When the user of a caulking gun lets go, its 7 mm steel feed rod must ease back 1 mm and then stay put while the drive slides back over it with up to 19 N. This part rubs on the rod to do that. It rides in a pocket of the housing, 13.2 mm wide and 10.1 mm long along the rod, and hits its ends. A spring of 8 mm outside and 5.6 mm inside diameter presses it square to the rod with 67 N; the spring is 11 mm long in place and its fixed end sits 18.5 mm from the rod's axis. The rod is pressed into plain guides by the same force. Total drag, guides included, should stay under 50 N dry, and wear must not loosen the grip. Make 100,000 a year.

The spring sets the force, so the shoe only has to sit squarely on the rod and wear evenly. A right-angled V does both: it centres itself and keeps its two lines of contact as it wears.

Each flank presses with 67 / √2 = 47 N. With a friction of 0.22 on the flanks and in the guides, the drag is 0.22 × (95 + 67) = 36 N, above the drive's 19 N and below 50 N.

Acetal slides well on steel and moulds cleanly, with the mould parted at the ends of the legs. The block is 12.6 mm wide and 9 mm long, which leaves the 1 mm of float in the pocket. Its legs reach 3 mm past the rod's axis with a 7.6 mm gap, so the shoe straddles the rod. The root of the V has a 2 mm radius, clear of the rod. The back lies 7.5 mm from the axis, where the spring needs its seat, and a 5.4 mm pin keeps the spring in place.

The model, in FreeCAD:

```python
"""Brake. The shoe straddles the rod, which lies on Y and bears on the two flanks of a right-angled V."""

from math import radians, sqrt, tan

import FreeCAD as App
import Part
from FreeCAD import Vector

DRAFT = 0.6
ROD_D = 7
BRAKE_W = 12.6
BRAKE_L = 9
BRAKE_BACK = 7.5
BRAKE_LEG = 3
BRAKE_GAP = 7.6
BRAKE_ROOT = 2
BRAKE_PIN_D = 5.4
BRAKE_PIN_L = 3
CORNER_R = 1


def brake_block():
    height = BRAKE_LEG + BRAKE_BACK
    inset = height * tan(radians(DRAFT))
    x, y = BRAKE_W / 2, BRAKE_L / 2
    cx, cy = x - CORNER_R, y - CORNER_R

    # two crossed wedges carry the drafted sides, quarter cones fill the corners
    along_y = Part.Face(Part.makePolygon([
        Vector(-x, -cy, -BRAKE_LEG),
        Vector(x, -cy, -BRAKE_LEG),
        Vector(x - inset, -cy, BRAKE_BACK),
        Vector(-x + inset, -cy, BRAKE_BACK),
        Vector(-x, -cy, -BRAKE_LEG),
    ])).extrude(Vector(0, 2 * cy, 0))
    along_x = Part.Face(Part.makePolygon([
        Vector(-cx, -y, -BRAKE_LEG),
        Vector(-cx, y, -BRAKE_LEG),
        Vector(-cx, y - inset, BRAKE_BACK),
        Vector(-cx, -y + inset, BRAKE_BACK),
        Vector(-cx, -y, -BRAKE_LEG),
    ])).extrude(Vector(2 * cx, 0, 0))
    corners = []
    for px, py, angle in [(cx, cy, 0), (-cx, cy, 90), (-cx, -cy, 180), (cx, -cy, 270)]:
        corner = Part.makeCone(CORNER_R, CORNER_R - inset, height, Vector(0, 0, 0), Vector(0, 0, 1), 90)
        corner.Placement = App.Placement(Vector(px, py, -BRAKE_LEG), App.Rotation(Vector(0, 0, 1), angle))
        corners.append(corner)
    block = along_y.multiFuse([along_x] + corners).removeSplitter()

    # a pin for the spring
    pin = Part.makeCone(BRAKE_PIN_D / 2, BRAKE_PIN_D / 2 - 0.4, BRAKE_PIN_L, Vector(0, 0, BRAKE_BACK))
    return block.fuse(pin)


apex, half = ROD_D / sqrt(2), BRAKE_GAP / 2
# the root arc touches both flanks this far sideways and down from the apex
touch = BRAKE_ROOT / sqrt(2)
left = Vector(-touch, -BRAKE_L, apex - touch)
right = Vector(touch, -BRAKE_L, apex - touch)
crown = Vector(0, -BRAKE_L, apex - BRAKE_ROOT * (sqrt(2) - 1))
flanks = Part.makePolygon([
    left,
    Vector(-half, -BRAKE_L, apex - half),
    Vector(-half - 0.3, -BRAKE_L, -BRAKE_LEG),
    Vector(half + 0.3, -BRAKE_L, -BRAKE_LEG),
    Vector(half, -BRAKE_L, apex - half),
    right,
])
root = Part.Arc(right, crown, left).toShape()
outline = Part.Wire(flanks.Edges + [root])
channel = Part.Face(outline).extrude(Vector(0, 2 * BRAKE_L, 0))

result = brake_block().cut(channel).removeSplitter()
Part.show(result)
```
